- Joins the drive rod of a breaker's mechanism to the lever on its pole shaft. It is taken out whenever the two must be parted.
- Lever: a fork 45 mm wide over its cheeks, with a 21 mm gap. Both cheeks have a 20.00 mm hole.
- Rod: an eye 20 wide with a 20.05 mm bore, in the middle of the gap. It swings on the pin.
- Right-hand side: a keeper disc, 38 across and 3 thick, lies on the cheek and is held by one M8 x 16 bolt in the pin's end.
- Left-hand side: free for the pin to come out.
- Load: 12.5 kN across the pin, in both directions.
- Outdoors under a sheet hood, with damp air.
- 200 a year.

The pin must sit without play under a load that reverses, yet come out for service. I make its shank 20.02 across: a light press in the cheeks, and 0.03 mm of play in the rod's eye.

In bending, the eye's 12.5 kN over cheeks centred 33 mm apart gives 72 N m, or 92 MPa on 20 mm. In shear the weaker plane is the one with the thread in it, at 6,250/264 = 24 MPa. Turned 42CrMo4 bar carries both easily.

A head 28 across and 4 thick stops the pin on the left cheek. The shank is 45 mm long, flush with the right cheek, so the keeper disc bears on both. The M8 hole is 18 deep, for 13 mm of bolt, and ends short of the pin's middle, where the bending is greatest. With the keeper off, the pin is pushed out from its threaded end.

Grease keeps it from rusting in.

CAD program (build123d, mm):

```python
"""Drive pin. Drawn out to part the mechanism from the poles."""

from math import acos, sin, tan
from build123d import *

TIGHT = 0.02
PIN_D = 20
DRIVE_FORK = 45
HERE = Pos()
CUT = Mode.SUBTRACT


def corner_arc(before, corner, after):
    """Start, middle and end of a corner's radius; a chamfer is two points, and a sharp corner one."""
    p = Vector(*corner[:2])
    if len(corner) < 3:
        return [p]
    a, b = (Vector(*before[:2]) - p).normalized(), (Vector(*after[:2]) - p).normalized()
    half, r = acos(a.dot(b)) / 2, corner[2]
    if r < 0:
        return [p - a * r, p - b * r]
    return [p + a * (r / tan(half)), p + (a + b).normalized() * (r / sin(half) - r), p + b * (r / tan(half))]


def outline(points, plane=Plane.XY):
    """A closed sketch through corners (u, v), (u, v, radius) or (u, v, -chamfer)."""
    if sum(a[0] * b[1] - b[0] * a[1] for a, b in zip(points, [*points[1:], points[0]])) < 0:
        points = points[::-1]
    arcs = [corner_arc(points[k - 2], points[k - 1], points[k]) for k in range(len(points))]
    edges = []
    for arc, following in zip(arcs, [*arcs[1:], arcs[0]]):
        edges += [Edge.make_three_point_arc(*arc)] if len(arc) == 3 else [Edge.make_line(*arc)] if len(arc) == 2 else []
        edges += [Edge.make_line(arc[-1], following[0])] if (arc[-1] - following[0]).length > 1e-6 else []
    with BuildSketch(plane) as sketch:
        add(Face(Wire(edges)))
    return sketch.sketch


def turn(points, on=HERE, mode=Mode.ADD):
    """Revolves a section of (r, z) corners about the z of a place."""
    revolve(on * outline(points, Plane.XZ), Axis.Z.located(on), mode=mode)


def boss(d, z0, z1, places=(HERE,), mode=Mode.ADD):
    with Locations(*[p * Pos(0, 0, (z0 + z1) / 2) for p in places]):
        Cylinder(d / 2, abs(z1 - z0), mode=mode)


def drill(d, z0, z1, places=(HERE,)):
    boss(d, z0, z1, places, CUT)


r = (PIN_D + TIGHT) / 2
with BuildPart() as piece:
    turn([(0, -4), (14, -4, 1), (14, 0), (r, 0), (r, DRIVE_FORK, 1), (0, DRIVE_FORK)])
    drill(8, DRIVE_FORK - 18, DRIVE_FORK)

result = piece.part
```
